A servo motor turns a robot's base through a spur gear, and this is the gear on the motor.

Measure from the shoulder on the motor's shaft. The shaft is 22 mm in diameter and ends at 51 mm, with a 6 mm key and an M8 thread in its end. The driven gear has 84 teeth of module 2 and 20° pressure angle. Its face lies from 70 to 84 mm, and its axis is 108 mm from the shaft's. The gear comes out together with the motor, and must pass a round hole of 60 mm.

The motor gives 10 N m all the time and 30 N m at peak, in both directions, with many reversals. It turns at about 2,400 rpm in grease. Play in the mesh harms accuracy, so keep it small, but never let the teeth bind. We build 1,000 a year.

The centre distance fixes the teeth: 108 = 2 × (84 + z) / 2 gives z = 24. The outside diameter is then 52 mm, which passes the 60 mm hole.

The driven gear lies beyond the shaft's end, so the pinion is a long sleeve of 85 mm. Its teeth are 16 mm wide, from 69 to 85 mm, and overlap the gear by 1 mm at each side. An M8 screw through the bore clamps the pinion against the shoulder. Its 13 mm head would drop into the 22 mm bore, so it bears on a washer 28 mm across and 3 mm thick at the pinion's end.

At peak the teeth carry 30 / 0.024 = 1,250 N, which bends their roots with about 130 MPa. That is modest, but constant reversals wear soft flanks, so I use 16MnCr5, hobbed and case-hardened, with the bore ground afterwards. The teeth are 0.06 mm thinner than nominal, for a small, sure backlash.

The hub is 40 mm across, under the 43 mm root circle, so the hob can run out over it.

The model, in CadQuery:

```python
"""J1 pinion."""

import math
import cadquery as cq

BACKLASH = 0.06  # of each gear
TURRET_FACE = 256
J1_PAD_TOP = 378

# The servo motor's pilot, shaft and key
PILOT_LONG = 5
SHAFT = 22
KEY = 6

# The spur gears ahead of the hollow reducer; the seat's depth runs back from the reducer's mounting face
MODULE = 2
PINION = 24
WIDE = 14
SEAT = 32


def polar(r, angle):
    return r * math.cos(math.radians(angle)), r * math.sin(math.radians(angle))


def gear_outline(plane, module, teeth):
    """Involute teeth of 20 degrees, the first one on +x."""
    pitch = module * teeth / 2
    base, root, tip = pitch * math.cos(math.radians(20)), pitch - 1.25 * module, pitch + module

    def involute(r):
        angle = math.acos(min(base / r, 1))
        return math.tan(angle) - angle

    start = max(base, root)
    flank = [
        (r, math.degrees((math.pi * module / 2 - BACKLASH) / (2 * pitch) + involute(pitch) - involute(r)))
        for r in (start, (start + tip) / 2, tip)
    ]
    foot = flank[0][1]
    outline = plane.moveTo(*polar(root, -foot))
    for middle in (360 * k / teeth for k in range(teeth)):
        rising, falling = ([polar(r, middle + side * half) for r, half in flank] for side in (-1, 1))
        outline = (
            outline.lineTo(*rising[0])
            .threePointArc(rising[1], rising[2])
            .threePointArc(polar(tip, middle), falling[2])
            .threePointArc(falling[1], falling[0])
            .lineTo(*polar(root, middle + foot))
            .threePointArc(polar(root, middle + 180 / teeth), polar(root, middle + 360 / teeth - foot))
        )
    return outline.close()


# From the axis to the floor of the hub's keyway, DIN 6885
keyway_depth = SHAFT / 2 + KEY / 2 - 0.2

# The hub's diameter, a little under the root circle
pinion_hub = MODULE * (PINION - 2.5) // 4 * 4

long = J1_PAD_TOP - PILOT_LONG - TURRET_FACE - SEAT
gear_start = long - WIDE - 2

hub = cq.Workplane("XY").circle(pinion_hub / 2).extrude(gear_start)
gear = gear_outline(cq.Workplane("XY", origin=(0, 0, gear_start)), MODULE, PINION).extrude(WIDE + 2)
bore = cq.Workplane("XY").circle(SHAFT / 2).extrude(long)
keyway = cq.Workplane("XY").center(keyway_depth / 2, 0).rect(keyway_depth, KEY).extrude(long)

result = hub.union(gear).cut(bore).cut(keyway)
```
